We need 2,000,000 rear bodies a year for a fibre plug, to hold the cable's gripper and guide the bare fibre. Datum: the cover's pivot, 1.1 mm above the plug's axis; forward is positive.

- Frame: collar from 4.3, 5.5 x 7.1 inside and closed at 9.5, with side slots 3.0 wide at 6.9 to 8.1.
- Coil spring, 3.8 outside: seats at 5.9 and pushes back with up to 10.3 N. A 2.6 diameter tail stops there too, with a fibre mouth 1.85 high, from 0.75 below the axis to 1.1 above, and 1.4 wide.
- Cover: ears 7.8 apart inside, 2.55 in radius about their 2.6 holes, opening to 112 degrees; latch slots 1.1 x 3.3, centred at -11.25 and 2.3 below the axis.
- Gripper, 5.8 wide and 4.9 high, its base 2.6 below the axis: rear face at -14.4. Two prongs 2.0 apart start at -8.4 and reach -2.6. Nibs 2.8 off centre have rear faces at -6.1, in pockets 2.2 high on the axis. The folded hinge of its flap stands out some 0.3 on the right, seen from behind, at -12.9 to -10.3 and 1.5 above the axis.

The fibre bows 2.1 mm upward. Cable pull is 45 N, through the cover.

Thin walls have to carry pivot pins and lugs here, so I mould the body in 30% glass-filled PBT. The gripper's channel is open on one side, in the line of draw; side slides form pins, lugs and arms, and a core from each end forms the funnel and the spring's pocket.

The channel is 6.0 mm wide between 0.8 mm walls. A 1.6 mm guide runs between the prongs and its end stops the gripper, which sets how far the fibre reaches. Each wall has a springy arm whose catch drops in behind a nib. With the gripper against one wall the arm bends 0.4 mm over a 5.2 mm lever: 1.5 x 0.8 x 0.4 / 5.2^2 = 1.8% strain, which is high for this plastic but brief.

A funnel narrows from 3.2 x 4.0 mm to 1.5 x 0.8 mm, giving the bow its room and opening within the outline of the tail's mouth. The nose has a 4.0 mm pocket for the spring and two 2.8 mm wide lugs for the collar. The 2.4 mm pivot pins are ramped, to spread the cover's ears.

The part in CadQuery (millimetres):

```python
"""Rear body. z runs forward from the pivot; x runs up from the plug's axis, 1.1 below the pivot."""

from math import radians, tan
import cadquery as cq

DRAFT, PLAY, WALL, EDGE = 0.5, 0.1, 0.8, 0.15  # play is a side
MARK, BARB = 0.1, 0.3  # depth of the field sunk in the cover; what a snap catches by
SLOPE = tan(radians(DRAFT))
PLUG_X, PLUG_Y = 7.3, 8.9
CABLE_H = 3.0
PIVOT_Z = 15.9
FRAME_Z = 20.2
SPLICE_Z = 35.4
COLLAR_L = 6.1
COLLAR_R = 0.6
COLLAR_WALL = 0.9
CATCH_W, CATCH_L, CATCH_Z = 3.0, 1.2, 3.2
LUG_H = 0.45
SPLICE_L = 15.6
REAR_FLANGE_L = 1.2
TAIL_L = 3.9
FLOAT = 0.7
SPRING_D = 3.8
TAIL_END = -SPLICE_L / 2 - REAR_FLANGE_L - TAIL_L
SPRING_Z = SPLICE_Z + TAIL_END - FLOAT
GRIPPER_W = 5.8
RIM_Z = 4.1
RECESS_X = 0.6
RECESS_L = 4.4
ROOT_X = 6.0
PRONG_GAP = 2.0
POCKET_X = 7.0
POCKET_W = 2.2
POCKET_Z = 2.6
NIB_X = 8.3
FILM_T = 0.3
FILM_W = 2.6
BED_Z = RIM_Z - CABLE_H
FLAP_X = RECESS_X + RECESS_L / 2
PIVOT_X, PIN_D, PIN_Y, OPEN = 1.1, 2.4, 9.0, 112
COVER_END = 1.2
LATCH_X, LATCH_Z, LATCH_W, LATCH_L = -2.3, -11.25, 1.1, 3.3
LATCH_H, LATCH_LAND, LATCH_HOLD, LATCH_LEAD, OVERTRAVEL = 0.5, 0.1, 60, 40, 0.15
ARM_ROOT = -1.3
ARM_SLOT = 0.5
CATCH_LAND = 0.3
ROOF_Z, SLANT_Z = -1.0, -2.3
GUIDE_TOP, GUIDE_RISE, CORING = -0.5, 0.5, (2.2, 5.0, 3.3)
FUNNEL = ((ROOF_Z, 3.2, 4.0), (1.5, 3.1, 3.0), (SPRING_Z - PIVOT_Z, 1.5, 0.8))  # place, height and width
EAR_R, WEB_X = PLUG_X / 2 - PIVOT_X, PLUG_X / 2 - WALL - MARK
COLLAR_Z, BODY_Y = FRAME_Z - PIVOT_Z, GRIPPER_W + 2 * (PLAY + WALL)
BLOCK_L = COLLAR_Z - OVERTRAVEL  # room for the lugs to snap home; the spring then holds the body back on them
BODY_END, NOSE_END = COVER_END + 3 * PLAY - PIVOT_Z, COLLAR_Z + COLLAR_L - COLLAR_WALL - 2 * PLAY
FLOOR_X = -BED_Z - CABLE_H / 2  # puts the cable on the plug's axis
ARM_X, ARM_W, ARM_END = FLOOR_X + POCKET_Z, POCKET_W - 3 * PLAY, BODY_END + POCKET_X + 2 * PLAY


def span(middle, length):
    return middle - length / 2, middle + length / 2


def block(x, y, z):
    """A box between (from, to) on each axis; one number is a centred width."""
    spans = [v if isinstance(v, tuple) else span(0, v) for v in (x, y, z)]
    return cq.Workplane().box(*(abs(b - a) for a, b in spans)).translate(tuple(sum(s) / 2 for s in spans))


def body_bores():  # the funnel in which the fibre bows, and the spring's seat
    seat, r = SPRING_Z - PIVOT_Z, SPRING_D / 2 + PLAY
    sections = [
        cq.Sketch().rect(height, width).vertices().fillet(0.35).moved(cq.Location(cq.Vector(GUIDE_TOP + height / 2, 0, z)))
        for z, height, width in FUNNEL
    ]
    funnel = cq.Workplane().placeSketch(*sections).loft(ruled=True)
    pocket = (
        cq.Workplane("XZ")
        .polyline([(0, seat), (r, seat), (r, NOSE_END - 4 * PLAY), (r + 2 * PLAY, NOSE_END), (0, NOSE_END)])
        .close()
        .revolve(360, (0, 0, 0), (0, 1, 0))
    )
    return funnel, pocket


def catch_windows():  # in the floor, under the catches
    wall = GRIPPER_W / 2 + PLAY
    window = block((-PLUG_X / 2, ARM_X - ARM_W / 2), (wall - 1, wall + PLAY), (ARM_END, BODY_END + NIB_X + BARB))
    return window.mirror("XZ", union=True)


def body_channel():  # the gripper's room
    more = PLUG_X * SLOPE
    return (
        cq.Workplane("YZ", origin=(FLOOR_X, 0, 0))
        .moveTo(0, ROOF_Z - PIVOT_Z / 2)
        .rect(GRIPPER_W + 2 * PLAY, PIVOT_Z)
        .workplane(offset=PLUG_X)
        .moveTo(0, ROOF_Z + more - PIVOT_Z / 2)
        .rect(GRIPPER_W + 2 * (PLAY + more), PIVOT_Z)
        .loft(ruled=True)
    )


top, rim, side = PLUG_X / 2, WEB_X - PLAY, BODY_Y / 2
nose_x, nose_y = PLUG_X - 2 * (COLLAR_WALL + PLAY), PLUG_Y - 2 * (COLLAR_WALL + PLAY)

body = cq.Workplane().box(PLUG_X, PLUG_Y, BLOCK_L, centered=(True, True, False)).edges("|Z").fillet(COLLAR_R)

# room for the ears to swing
swing = cq.Workplane("XZ", origin=(PIVOT_X, 0, 0)).circle(EAR_R + 2 * PLAY).extrude(PLUG_Y, both=True)
opening = (
    cq.Workplane("XZ", origin=(PIVOT_X, 0, 0))
    .transformed(rotate=(0, 0, OPEN - 90))
    .moveTo(0, EAR_R + 2 * PLAY - PLUG_X)
    .rect(PLUG_X, PLUG_X, centered=False)
    .extrude(PLUG_Y, both=True)
)
body = body.cut(swing).cut(opening)

web = (
    cq.Workplane("XZ")
    .polyline([(-top, BODY_END), (rim, BODY_END), (rim, SLANT_Z), (top, 0), (top, BLOCK_L), (-top, BLOCK_L)])
    .close()
    .extrude(side, both=True)
)
body = body.union(web)

# pivot pins
pins = (
    cq.Workplane("XZ", origin=(PIVOT_X, 0, 0))
    .circle(PIN_D / 2)
    .extrude(PIN_Y / 2, both=True)
    .edges("<Y or >Y")
    .chamfer(EDGE)
)
# ramps that spread the ears as the cover goes on
ramps = (
    cq.Workplane()
    .polyline([(PIVOT_X + EDGE, PIN_Y / 2), (PIVOT_X + PIN_D / 2, side + PLAY), (PIVOT_X + PIN_D / 2, PIN_Y / 2)])
    .close()
    .extrude(PIN_D / 2, both=True)
    .mirror("XZ", union=True)
)
body = body.union(pins.cut(ramps))

body = body.cut(body_channel()).cut(catch_windows())

# a springy arm in each wall
arms = block(span(ARM_X, ARM_W), PLUG_Y, (ARM_END, ARM_ROOT))
slots = block(span(ARM_X, ARM_W + 2 * ARM_SLOT), PLUG_Y, (ARM_END - ARM_SLOT, ARM_ROOT)).cut(arms)
body = body.cut(slots)

# their catches drop in behind the gripper's nibs and hold it on its stop
tip, crest = GRIPPER_W / 2 - PLAY - BARB, BODY_END + NIB_X - BARB
rise = crest - CATCH_LAND - ARM_END
catches = (
    cq.Workplane("YZ", origin=(ARM_X, 0, 0))
    .polyline([(side, ARM_END), (side, crest + side - tip), (tip, crest), (tip, crest - CATCH_LAND), (tip + rise, ARM_END)])
    .close()
    .extrude(ARM_W / 2, both=True)
    .mirror("XZ", union=True)
)
body = body.union(catches)

# passes the folded hinge
body = body.cut(block((FLOOR_X + RIM_Z - 2 * FILM_T, top), (0, side), (BODY_END, BODY_END + FLAP_X + FILM_W / 2 + BARB)))

# fibre guide between the prongs, whose end stops the gripper
stop = BODY_END + ROOT_X
guide = (
    cq.Workplane("XZ")
    .polyline([(FLOOR_X, stop), (GUIDE_TOP - GUIDE_RISE, stop), (GUIDE_TOP, ROOF_Z), (GUIDE_TOP, 0), (FLOOR_X, 0)])
    .close()
    .extrude(PRONG_GAP / 2 - 2 * PLAY, both=True)
)
body = body.union(guide)

# nose
nose = (
    cq.Workplane(origin=(0, 0, BLOCK_L))
    .box(nose_x, nose_y, NOSE_END - BLOCK_L, centered=(True, True, False))
    .edges("|Z")
    .fillet(0.5)
)
body = body.union(nose)

# lugs for the collar's slots
y, (z0, z1) = nose_y / 2, span(COLLAR_Z + CATCH_Z, CATCH_L)
collar_lugs = (
    cq.Workplane("YZ")
    .polyline([(y, z0), (y + LUG_H, z0), (y + LUG_H, z0 + 2 * PLAY), (y, z1)])
    .close()
    .extrude(CATCH_W / 2 - PLAY, both=True)
    .mirror("XZ", union=True)
)
body = body.union(collar_lugs)

# lugs for the cover's slots: a steep face holds, a gentle one leads on
foot = LATCH_X - (LATCH_W + PLAY) / 2
crest = foot + LATCH_H / tan(radians(LATCH_HOLD))
lead = crest + LATCH_LAND + LATCH_H / tan(radians(LATCH_LEAD))
cover_lugs = (
    cq.Workplane(origin=(0, 0, LATCH_Z))
    .polyline([(foot, side), (lead, side), (crest + LATCH_LAND, side + LATCH_H), (crest, side + LATCH_H)])
    .close()
    .extrude(LATCH_L / 2 - 2 * PLAY, both=True)
    .mirror("XZ", union=True)
)
body = body.union(cover_lugs)

# cored out under the funnel
body = body.cut(block((-top, CORING[0] - top), CORING[1], (0, CORING[2])))

for bore in body_bores():
    body = body.cut(bore)

result = body
```
